The first rail section of a floor track carries the wheels of a wall printer, 125 N each in use and 660 N at worst. Heights are from its underside and lengths from its open near end, in mm: casters bolt underneath, centred at 230 and 1345, each with M6 screws 42 either side; cross members join its inner side at 145 and 1390; the next section butts on at 1700 and shares an 8 mm dowel, 40 long, on the common axis 20 up, and a steel splice strip, 120 long, 16 wide and 6 thick, which lies half in each section behind the lips of the outer side and is jacked against them by M6 set screws. The wheels' treads run 40 up, and some have a rib that centres on the edges of an opening 8.2 wide, while a steel hook, 16 wide and 4 thick on 7 mm necks, enters from the near end and runs 4 to 8 below the tread to keep the base from lifting. It works indoors, and 600 are needed a year.

The hook asks for an undercut groove along the whole top, and casters, cross members and splice strip need fixing points on the three other sides. A 40 x 40 T-slot profile in 6063-T6 gives all of these with no machining along its length. Its slot mouth is 8.2 mm wide with 0.6 mm chamfers, on which the wheel's rib centres. The lips are 3.5 mm thick, so a hook that runs 4 mm down has 0.5 mm of play. Inside, the slot is 20 mm wide, which clears the 16 mm hook.

The rail is sawn to 1700 mm. The 6.8 mm core hole already lies on the axis, so at the far end it is only drilled out and reamed to 7.98 mm, 20 mm deep. Half of the dowel is pressed in there, and the other half lines up the next section. The near end stays as sawn and open, for the hook. Black anodising protects the running faces.

The model, in CadQuery:

```python
"""Rail 1700. z runs along the rail from its near end; x = y = 0 is the profile's axis, 20 above the underside."""

import cadquery as cq

TAP_DRILL = {3: 2.5, 4: 3.3, 5: 4.2, 6: 5, 8: 6.8}
MODULE, PROFILE_R, LIP, SLOT_DEPTH, SLOT_W, MOUTH = 40, 3, 3.5, 13, 8.2, 0.6
SLOT_8 = [(SLOT_W / 2 + MOUTH + 2, -2), (SLOT_W / 2, MOUTH), (SLOT_W / 2, LIP), (10, LIP), (10, 8.7), (5.7, SLOT_DEPTH)]
DOWEL_L = 40
DOWEL_TIGHT = 7.98
SECTIONS = (1700, 1500, 1400, 1400)

length = SECTIONS[0]

# A T-slot profile of one square cell.
half = [(u, MODULE / 2 - v) for u, v in SLOT_8]
slot = (
    cq.Workplane("XY")
    .polyline([(-u, v) for u, v in half] + half[::-1])
    .close()
    .extrude(length)
    .edges("|Z")
    .fillet(0.5)
)
corners = (
    cq.Workplane("XY")
    .rarray(MODULE - 10, MODULE - 10, 2, 2)
    .rect(6.6, 6.6)
    .extrude(length)
    .edges("|Z")
    .fillet(1.5)
)

rail = cq.Workplane("XY").rect(MODULE, MODULE).extrude(length).edges("|Z").fillet(PROFILE_R)
for a in (0, 90, 180, 270):
    rail = rail.cut(slot.rotate((0, 0, 0), (0, 0, 1), a))
rail = rail.cut(corners)

# The pin is pressed into the end of one section, and slips into the start of the next.
result = (
    rail.faces(">Z")
    .workplane(origin=(0, 0, length))
    .cboreHole(TAP_DRILL[8], DOWEL_TIGHT, DOWEL_L / 2)
)
```
